A conduit 65.4 mm across runs along a robot's arms and is clamped at three places. Design the lower half of the clamp, between arm and conduit.

It stands on a flat milled pad, at least 120 mm across the conduit and 46 mm along it. Two M8 threads in the pad are 96 mm apart, one each side of the conduit. The conduit's axis should lie no more than 55 mm above the pad. The clamp's upper half meets this one at the height of that axis, and the same two screws pass through both.

One clamp carries half the weight of some 2.5 m of free conduit, which swings as the arm moves. The conduit must not be chafed. The booth is cold, damp and dusty. With 200 robots a year, that makes 600 pieces.

Acetal suits a part that touches a moving conduit: it is smooth, takes no harm from damp, and needs no paint. At 600 a year a mould hardly pays for so plain a shape, so I rout it from 45 mm plate, faced to 44 mm. That thickness becomes the clamp's length along the conduit, and one outline cut gives both the profile and the half-round seat.

The top faces lie 46 mm above the pad, and the clamped conduit's axis 46.5 mm. That leaves 14.3 mm of plastic under the conduit, which keeps it off the arm.

The block is 120 mm wide at the top and 112 mm at the foot, so it stays on the pad. Two 9 mm holes pass the M8 screws, with 10.8 mm of material between hole and seat. The top faces are flat and meet the upper half squarely, so the screws press plastic on plastic and cannot crush the conduit.

With a seat of the conduit's own 65.4 mm, centred on the top faces, they would not grip it either: the conduit's weight could draw it through the closed clamp. So I cut the seat 1 mm shallower, with its centre 1 mm above the top faces, and the closed clamp nips the conduit by 1 mm. The upper half's seat stays centred on the joint. Square edges at the seat's ends would chafe the swinging conduit, so a rounding cutter takes them to 3 mm on both faces of the plate. The upper half's seat needs the same 3 mm, or the conduit chafes there; I ask that of its designer.

The part in FreeCAD (millimetres):

```python
"""Holder saddle. The origin lies in the joint with the upper half, midway along the clamp; the conduit runs along Y, and the pad is at Z = -46."""

import FreeCAD as App
import Part
from FreeCAD import Vector

HOSE = 65.4
HOLDER_HALF, HOLDER_HEIGHT, HOLDER_WIDTH, HOLDER_PITCH, HOLDER_LUG = 60, 46, 44, 96, 24
HOLDER_NIP, HOLDER_ROUND = 1, 3  # the seat's centre lies so far above the joint, to grip the conduit; the round at the seat's ends keeps them from chafing it

HOLDER_SCREWS = [(-HOLDER_PITCH / 2, 0), (HOLDER_PITCH / 2, 0)]
corners = [(-HOLDER_HALF, 0), (-HOLDER_HALF, -HOLDER_LUG), (4 - HOLDER_HALF, -HOLDER_HEIGHT), (HOLDER_HALF - 4, -HOLDER_HEIGHT), (HOLDER_HALF, -HOLDER_LUG), (HOLDER_HALF, 0)]

points = [Vector(x, -HOLDER_WIDTH / 2, z) for x, z in corners]
half = Part.Face(Part.makePolygon(points + points[:1])).extrude(Vector(0, HOLDER_WIDTH, 0))

lug_edges = [
    e for e in half.Edges
    if abs(abs(e.CenterOfMass.x) - HOLDER_HALF) < 1e-4
    and abs(e.CenterOfMass.y) < 1e-4
    and abs(e.CenterOfMass.z + HOLDER_LUG) < 1e-4
]
half = half.makeFillet(20, lug_edges)

half = half.cut(Part.makeCylinder(HOSE / 2, HOLDER_WIDTH, Vector(0, -HOLDER_WIDTH / 2, HOLDER_NIP), Vector(0, 1, 0)))
seat_ends = [e for e in half.Edges if isinstance(e.Curve, Part.Circle) and abs(e.Curve.Radius - HOSE / 2) < 1e-4]
half = half.makeFillet(HOLDER_ROUND, seat_ends)  # the seat's two ends

for x, y in HOLDER_SCREWS:
    half = half.cut(Part.makeCylinder(9 / 2, 2 * HOLDER_HEIGHT, Vector(x, y, -HOLDER_HEIGHT)))

result = half
Part.show(result)
```
